Ten cables and hoses rise through the middle of a robot's turning waist. This part keeps them apart from the gears and grease around them. Heights are from the underside of the fixed base plate.
- It is held in the base plate, in a 70 mm bore, 33 mm deep, and must not turn or leak there.
- A 70 mm shaft seal in the turntable runs on it between 180 and 190 mm.
- A gear with a 74 mm bore turns round it.
- A cable holder on the turntable passes over it at 215 mm.
- The bundle is 53 mm across and twists half a turn either way.
- The waist turns at up to 125°/s. 200 a year.

The seal and the base bore set the outside at 70 mm, which leaves 2 mm all round inside the gear. A 62 mm bore gives the 53 mm bundle 4.5 mm of room on each side and leaves a 4 mm wall.

The lower 33 mm is 0.08 mm larger, so it presses into the base and needs no screws or weld near the seal's track. Precision tube in C45 is close to size already, and turning leaves only a little to grind. The seal's track is induction-hardened to at least 45 HRC, so that the lip wears no groove in it. Press fit and journal are then plunge-ground in one holding, so that the journal runs true to the base. The track is ground to Ra 0.2 to 0.8 µm, because a turned one has a fine spiral that carries grease past the lip.

The tube is 200 mm long. It ends 10 mm above the seal and 15 mm below the cable holder. The top has two chamfers: the outer one leads the seal's lip on as the turntable comes down, and the inner one, of 1.5 mm, keeps a sharp edge off the twisting cables. A plain 1.5 mm chamfer outside would be too steep and too small: it runs at 45° down to 67 mm and can turn the lip under, where a seal of this size wants 30° at most, down to 66 mm. So the outer one is 2 mm deep and 4 mm long, which is 27°. It stays 6 mm clear of the seal and leaves 0.5 mm of flat beside the inner chamfer.

The model, in build123d:

```python
"""Cable tube."""

from collections import namedtuple
from math import hypot
from build123d import *

Bearing = namedtuple("Bearing", "bore od width")
TUBE_SEAL = Bearing(70, 90, 10)
BASE_SEAT = 33
TUBE_BORE, TUBE_L, TUBE_PRESS = 62, 200, 0.08  # cable tube
TUBE_LEAD, TUBE_LEAD_L = 2, 4  # depth and length of the chamfer that leads the seal's lip on


def broken(profile):
    """A profile's corners; a third number chamfers that corner."""
    points = []
    for k, (r, z, *chamfer) in enumerate(profile):
        if not chamfer:
            points.append((r, z))
            continue
        for other in (profile[k - 1], profile[(k + 1) % len(profile)]):
            share = chamfer[0] / hypot(other[0] - r, other[1] - z)
            points.append((r + (other[0] - r) * share, z + (other[1] - z) * share))
    return points


def half_section(profile):
    """The sketch that a round piece is revolved from: (radius, height) corners."""
    with BuildSketch(Plane.XZ) as section:
        Polygon(*broken(profile), align=None)
    return section.sketch


TUBE_R = TUBE_SEAL.bore / 2
CABLE_TUBE = [(TUBE_BORE / 2, 0, 1), (TUBE_R + TUBE_PRESS / 2, 0, 1), (TUBE_R + TUBE_PRESS / 2, BASE_SEAT), (TUBE_R, BASE_SEAT + 1), (TUBE_R, TUBE_L - TUBE_LEAD_L), (TUBE_R - TUBE_LEAD, TUBE_L), (TUBE_BORE / 2, TUBE_L, 1.5)]

with BuildPart() as tube:
    revolve(half_section(CABLE_TUBE), Axis.Z)

result = tube.part
```
